Needed: the cockpit tub of a toy spaceship, 50,000 a year. Datum: centre line, tail, belly; y aft, z up, in mm.

- It hangs in the upper hull from 2 × 6 screws in 4 mm bosses ending at (±10.4, −27.1, 21.3), under a ledge 1.7 below a plane through y −32, z 23, rising 0.09 per mm aft. The lower hull props it from below at (−7.5, −55, 12.3), (7, −54.5, 2.3) and (±3.3, −15.3, 11.2).
- Lamps at y −43 and −65.5, z 10.5, may show only through two translucent panels, 21 × 20.7 and 9.8 × 15.8.
- A pilot, 6 × 6 at the feet and 17 tall, stands at about (7, −53), under a canopy at about z 23.
- Canopy pins, 3 mm with coned ends at x ±5.2, turn at y −20, z 27. Press them up with friction, but let them escape when forced. The canopy is clear throughout. Its swan neck, an arm 10 wide, swings round the pins' axis and reaches 12.3 from it; its catch works in a hatch 6 wide, ahead of y −74.6.
- Wing pegs slide in along x at y −40.5, z 2.4 to 8, with sides 4.9 from their middle. Grip their grooves, 0.9 deep at x ±12, between hull walls at x 9.6 and 14.4. Release at 5 to 25 N.

One moulding does three jobs here: it hides the light, holds the canopy's pins and holds the wings. Dark grey ABS suits all three, being opaque and springy enough for small snap arms. Its walls are 1.3 mm.

Two raised plinths, open on top, carry the panels above their lamps, so light passes up through the deck there. The deck alone leaves the space under it open at both ends: at the tail light then reaches the clear swan neck through a gap 10.8 mm wide, and at the nose the catch's hatch. So a 1.3 mm wall stands under each end of the deck, down to z 10.8, which is 0.3 mm above the lamps' board: one from y −32.8 to −31.5, out to x ±7, and one from y −74.5 to −73.2, out to x ±6. The tail wall fits between a soldered pin of the switch, which ends at y −33.7, and the head of a board screw, which begins at y −30.7. From x ±5.4 to ±14 it goes on a step farther aft, from y −31.7 to −30.4, which leaves 2 mm of mould steel between it and the rear leaves. No straight light from the lamps then reaches the neck or the hatch's mouth. A thin streak through the 0.3 mm under the nose wall can still touch the lower end of the clear catch, and a little can bounce round the walls' ends off the inside of the hull. The pilot's well goes down to z 3.6, which leaves room for the figure under the canopy.

Four leaves hang from the deck, one ahead of and one behind each peg. They are 4.2 mm wide, to fit between the hull's walls, and 1.4 mm thick, or 2.4 mm with the ridge, which runs their full height. Bent 0.85 mm at about 14 mm from the root, they strain by about 1.5 × 2.4 × 0.85 / 14² = 1.6 per cent. A 35-degree holding ramp lets the peg out again.

Two cheeks, 2.2 mm thick and 13 mm tall, stand beside the canopy's pins. Sloping ledges with 0.2 mm of preload bear under the pins' cones, so pressing up and spreading use the same faces. Cupped ears take the hull's bosses.

The model, in build123d:

```python
"""Cockpit tub."""

import functools
import math
from build123d import *

WALL = 1.7
DRAFT = 1
SEAM = 9.5  # height of the hull's seam and of the wing plane
PLAY = 0.1  # small clearances and overcuts
SLIP = 0.15  # clearance of faces that only locate, and of solvent-bonded pins
SILL_Y, SILL_Z, SILL_RISE = -32, 23, 0.09


def sill(y):
    """Height of the sloping sill on which the canopy lies."""
    return SILL_Z + SILL_RISE * (y - SILL_Y)


FLANK = 18.2  # half width of the hull between the wings
TOP = 30.3
COLLAR_Y = -28  # the collar's front edge, at the top
CLEAR_D = 2.2
BOSS_D = 4
CANOPY = [(-82, 5.5, 4.2, 20), (-75, 8.3, 4.9, 22.5), (-65, 11.7, 5.2, 25.5), (-54, 14.9, 5.3, 28.2),
          (-43, 16.6, 5.4, 29.9), (-35, 17.1, 5.4, 30.4), (-27, 17.2, 5.4, 30.4)]
HATCH_Y = -74.6
PIN_D = 3
PIN_HALF = 5.2
PIN_CONE = 1
HINGE_Y, HINGE_Z = -20, TOP - WALL - PIN_D / 2 - PLAY
CHEEK_X, CHEEK_T, CHEEK_Y, CHEEK_PRELOAD = 5.4, 2.2, (-22, -17.5, -12), 0.2
LEDGE_W, LEDGE_BITE, LEDGE_LEAD = 3, 0.7, 2.4
YOKE_Y = -18
YOKE_FOOT = 11.3
YOKE_TOP = 14
YOKE_ARM_Y = -25.1
SCREEN_W = 7.4  # a floor under the swan neck, so that the works can't be seen through it
INSERT_WALL = 1.3
PANEL_UP = 1.3
PANEL_T = 1.2
INSERT_REAR, FLANGE_IN = -30, 1.7
REAR_PANEL = [(10.5, -32.5), (-10.5, -32.5), (-10.5, -53.2), (2.4, -53.2), (2.4, -48.9), (10.5, -48.9)]
CONSOLE = [(4.9, -73.4), (4.9, -61.5), (2.6, -57.6), (-4.9, -57.6), (-4.9, -73.4)]
FOOTWELL = [(11.4, -49.4), (6, -49.4), (6, -47.5), (0, -47.5), (0, -51), (-11.2, -51), (-11.2, -55), (-7.8, -58), (2, -58), (5.5, -60.4), (8.8, -60.4), (11.4, -54.5)]
PILOT_WELL = [(11, -49.8), (3, -49.8), (3, -56.9), (4.9, -58.9), (8.7, -59.8), (11, -54.5)]  # a pilot figure stands in it
WELL_FLOOR, PILOT_FLOOR = 13.6, 3.6
BULKHEAD = [(14.4, 21.3), (10.7, 25), (CHEEK_X, 27.6)]
# Light walls under the deck's ends: height of their foot, then half width and front face of each
SHADE_FOOT, SHADE_TAIL, SHADE_STEP, SHADE_NOSE = 10.8, (7, -32.8), (14, -31.7), (6, -74.5)
INSERT_SCREW_X, INSERT_SCREW_Y, EAR_Z, EAR_T = 10.4, -27.1, 19.7, 1.6  # two screws hold it in the upper hull
WING_Y = -45
PEG_Y = 4.5
PEG_W = 10
PEG_TAPER = 0.6
SOCKET_Y = WING_Y + PEG_Y
CLICK_X, CLICK_W, CLICK_T, CLICK_FOOT = 12, 4.2, 1.4, 2.8
CLICK_DEPTH, CLICK_PRELOAD, CLICK_CREST, CLICK_RAMP, CLICK_LEAD = 0.7, 0.15, 0.6, 35, 30
RIB_T = 1.1


def box(x0, x1, y0, y1):
    return [(x0, y0), (x1, y0), (x1, y1), (x0, y1)]


def across(y):
    """The plane across the craft at y, with x and z as its axes."""
    return Plane.XZ.offset(-y)


def sill_plane(up=0.0):
    return Plane((0, SILL_Y, SILL_Z + up), x_dir=(1, 0, 0), z_dir=(0, -SILL_RISE, 1))


def grown(points, by):
    """A polygon with every side moved out by the same amount."""
    turn = math.copysign(1, sum(a[0] * b[1] - b[0] * a[1] for a, b in zip(points, points[1:] + points[:1])))
    moved = []
    for before, at, after in zip(points[-1:] + points[:-1], points, points[1:] + points[:1]):
        n, m = (Vector(b[1] - a[1], a[0] - b[0]).normalized() * turn for a, b in ((before, at), (at, after)))
        shift = (n + m) * (by / (1 + n.dot(m)))
        moved.append((at[0] + shift.X, at[1] + shift.Y))
    return moved


def tan(angle):
    return math.tan(math.radians(angle))


def outline(points, radius=0.0):
    with BuildSketch() as sketch:
        with BuildLine():
            Polyline(*points, close=True)
        make_face()
        if radius:
            fillet(sketch.vertices(), radius)
    return sketch.sketch


def pad(points, z0, z1, draft=0.0, radius=0.0):
    """An outline drawn from z0 to z1, narrowing by the draft."""
    with BuildPart() as solid:
        if draft:
            lean = abs(z1 - z0) * math.tan(math.radians(draft))
            loft([Pos(Z=z0) * outline(points, radius), Pos(Z=z1) * outline(grown(points, -lean), radius)], ruled=True)
        else:
            extrude(Pos(Z=z0) * outline(points, radius), z1 - z0, dir=(0, 0, 1))
    return solid.part


def post(x, y, d, z0, z1, draft=DRAFT / 2):
    """A round boss or core pin, d across at z1 and wider toward z0."""
    wide = d + 2 * abs(z1 - z0) * math.tan(math.radians(draft))
    with BuildPart() as solid:
        with BuildSketch(Plane.XZ):
            add(outline([(0, z0), (wide / 2, z0), (d / 2, z1), (0, z1)]))
        revolve(axis=Axis.Z)
    return solid.part.moved(Pos(x, y))


def rib(points, tip, root):
    """A rib with that outline at its tip, drafted toward its root."""
    return pad(points, tip, root, -DRAFT * 0.6)


def bar(points, x0, x1):
    """A (y, z) profile drawn along x."""
    with BuildPart() as solid:
        extrude(Plane.YZ.offset(x0) * outline(points), x1 - x0, dir=(1, 0, 0))
    return solid.part


def beam(points, y0, y1):
    """An (x, z) profile drawn along y."""
    with BuildPart() as solid:
        extrude(across(y0) * outline(points), y1 - y0, dir=(0, 1, 0))
    return solid.part


def pair(solid):
    """A feature and its mirror image on the other side of the craft."""
    return [solid, solid.mirror(Plane.YZ)]


def rim_plan(inset, front, rear):
    """The canopy's outline in plan, moved in, between two stations."""
    with BuildSketch() as sketch:
        with BuildLine():
            rim = Spline(*[(half - inset, y) for y, half, *_ in CANOPY])
            Polyline(rim @ 1, (0, CANOPY[-1][0]), (0, CANOPY[0][0]), rim @ 0)
        make_face()
        mirror(about=Plane.YZ)
        add(outline(box(-30, 30, front, rear)), mode=Mode.INTERSECT)
    return sketch.sketch


@functools.cache
def cockpit_form(depth):
    """All that lies more than depth under the tub's upper face. The plinths of the two panels are open on top."""
    with BuildPart() as form:
        add(pad(box(-40, 40, -100, 10), 0, TOP))
        split(bisect_by=sill_plane(-WALL - SLIP - depth), keep=Keep.BOTTOM)
        add(pad(grown(FOOTWELL, depth - 0.2), WELL_FLOOR - depth, SILL_Z, -DRAFT, 0.8), mode=Mode.SUBTRACT)
        for panel in (REAR_PANEL, CONSOLE):
            with BuildPart(mode=Mode.PRIVATE) as plinth:
                add(pad(grown(panel, 0.2 - depth), SEAM + 2, TOP, 1.5, 0.6))
                split(bisect_by=sill_plane(PANEL_UP - PANEL_T + depth), keep=Keep.BOTTOM)
            add(plinth.part)
        add(pad(grown(PILOT_WELL, depth), WELL_FLOOR, PILOT_FLOOR - depth, DRAFT * 0.6, 0.8), mode=Mode.SUBTRACT)
    return form.part


def deck_underside(y):
    return sill(y) - WALL - SLIP - INSERT_WALL


def click_ridge(crest, base, ramp):
    """A detent's ridge along its travel, from the ramp that holds over the crest to the lead-in; the second number falls toward the crest."""
    rise = base - crest
    return [(-CLICK_CREST / 2 - rise / tan(ramp), base), (-CLICK_CREST / 2, crest), (CLICK_CREST / 2, crest), (CLICK_CREST / 2 + rise / tan(CLICK_LEAD), base)]


PEG_SIDE = PEG_W / 2 - (FLANK - CLICK_X) * tan(PEG_TAPER)  # half width of the peg at the leaves
CLICK_TIP = PEG_SIDE - CLICK_DEPTH - CLICK_PRELOAD


def click_leaf(way):
    """A leaf that hangs from the deck ahead of or behind the port peg, with its ridge in the peg's groove."""
    face = PEG_SIDE + SLIP
    plan = [(-CLICK_W / 2, face + CLICK_T), (-CLICK_W / 2, face), *click_ridge(CLICK_TIP, face, CLICK_RAMP), (CLICK_W / 2, face), (CLICK_W / 2, face + CLICK_T)]
    return rib([(CLICK_X + x, SOCKET_Y + way * y) for x, y in plan], CLICK_FOOT, deck_underside(SOCKET_Y + way * face) + 0.5)


LEDGE_X, LEDGE_Z = PIN_HALF - LEDGE_BITE - CHEEK_PRELOAD, HINGE_Z - PIN_D / 2 + PIN_CONE - LEDGE_BITE


def hinge_cheek():
    """The port cheek with its ledge, the arm that carries it, and the ear by which the tub is screwed on."""
    front, shoulder, rear = CHEEK_Y
    wall, arm_y, top = (CHEEK_X, CHEEK_X + CHEEK_T), YOKE_ARM_Y, HINGE_Z - PLAY
    with BuildPart() as cheek:
        add(pad(box(*wall, front, rear), YOKE_TOP, top, DRAFT * 0.6) & bar([(front, YOKE_TOP), (rear, YOKE_TOP), (shoulder, top), (front, top)], 0, FLANK))
        ledge = [(CHEEK_X + 0.05, YOKE_TOP), (CHEEK_X - 0.06, LEDGE_Z - 0.2 - LEDGE_LEAD), (LEDGE_X, LEDGE_Z - 0.2), (LEDGE_X, LEDGE_Z),
                 (LEDGE_X + top - LEDGE_Z, top), (CHEEK_X + 1, top), (CHEEK_X + 1, YOKE_TOP)]
        add(beam(ledge, HINGE_Y - LEDGE_W / 2, HINGE_Y + LEDGE_W / 2))
        add(pad([(-1, YOKE_Y), (CHEEK_X, YOKE_Y), (CHEEK_X, arm_y - 1), (wall[1], arm_y - 1), (wall[1], rear), (-1, rear)], YOKE_TOP, YOKE_FOOT, DRAFT * 0.6))
        arm = [(INSERT_REAR - 1, EAR_Z + EAR_T), (INSERT_REAR - 1, YOKE_TOP + 1), (arm_y - 1, YOKE_FOOT), (arm_y + 0.15, YOKE_FOOT), (arm_y + 0.15, YOKE_TOP), (arm_y, EAR_Z + EAR_T)]
        add(pad(box(*wall, INSERT_REAR - 0.8, arm_y + 1), EAR_Z + EAR_T, YOKE_FOOT, DRAFT * 0.6) & bar(arm, 0, FLANK))
        add(pad(box(CHEEK_X + 1, INSERT_SCREW_X, INSERT_REAR - 0.5, arm_y), EAR_Z, EAR_Z + EAR_T))
        add(post(INSERT_SCREW_X, INSERT_SCREW_Y, BOSS_D + 2 * RIB_T, EAR_Z, EAR_Z + EAR_T + 1.2, 0))
    return cheek.part


@functools.cache
def make_cockpit_insert():
    deck, seat = deck_underside(INSERT_REAR) + INSERT_WALL / 2, EAR_Z + EAR_T
    with BuildPart() as tub:
        extrude(rim_plan(FLANGE_IN, HATCH_Y, INSERT_REAR), TOP + 1)
        add(cockpit_form(0), mode=Mode.INTERSECT)
        add(cockpit_form(INSERT_WALL), mode=Mode.SUBTRACT)
        add(pad(box(-CHEEK_X, CHEEK_X, INSERT_REAR - 2, 0), SEAM, TOP), mode=Mode.SUBTRACT)  # room for the swan neck
        add(pair(pad(box(BULKHEAD[0][0] + 0.2, FLANK, SILL_Y - 0.2, 0), SEAM, TOP)), mode=Mode.SUBTRACT)
        wall = beam([(CHEEK_X, deck), (BULKHEAD[0][0], deck), *BULKHEAD], SILL_Y, COLLAR_Y)
        add(pair(wall & pad(box(CHEEK_X, FLANK, INSERT_REAR - INSERT_WALL, INSERT_REAR), deck, TOP, DRAFT * 0.6)))  # bulkhead behind the rear panel
        # Walls under both ends of the deck keep the lamps' light from the swan neck and the catch's hatch
        for half, front in (SHADE_TAIL, SHADE_NOSE):
            add(rib(box(-half, half, front, front + INSERT_WALL), SHADE_FOOT, deck_underside(front) + INSERT_WALL / 2))
        half, front = SHADE_STEP  # the tail wall steps aft, clear of the rear leaves
        add(pair(rib(box(CHEEK_X, half, front, front + INSERT_WALL), SHADE_FOOT, deck_underside(front) + INSERT_WALL / 2)))
        add([*pair(hinge_cheek()), *pair(click_leaf(-1)), *pair(click_leaf(1))])
        add(pad(box(-SCREEN_W / 2, SCREEN_W / 2, INSERT_REAR + 0.3, YOKE_Y + 0.5), YOKE_TOP, YOKE_TOP - INSERT_WALL, DRAFT))
        for hole in (post(INSERT_SCREW_X, INSERT_SCREW_Y, BOSS_D + SLIP, seat + 1.3, seat, 8), post(INSERT_SCREW_X, INSERT_SCREW_Y, CLEAR_D, EAR_Z, seat, 0)):
            add(pair(hole), mode=Mode.SUBTRACT)  # the hull's bosses stand in these cups
    return tub.part


result = make_cockpit_insert()
```
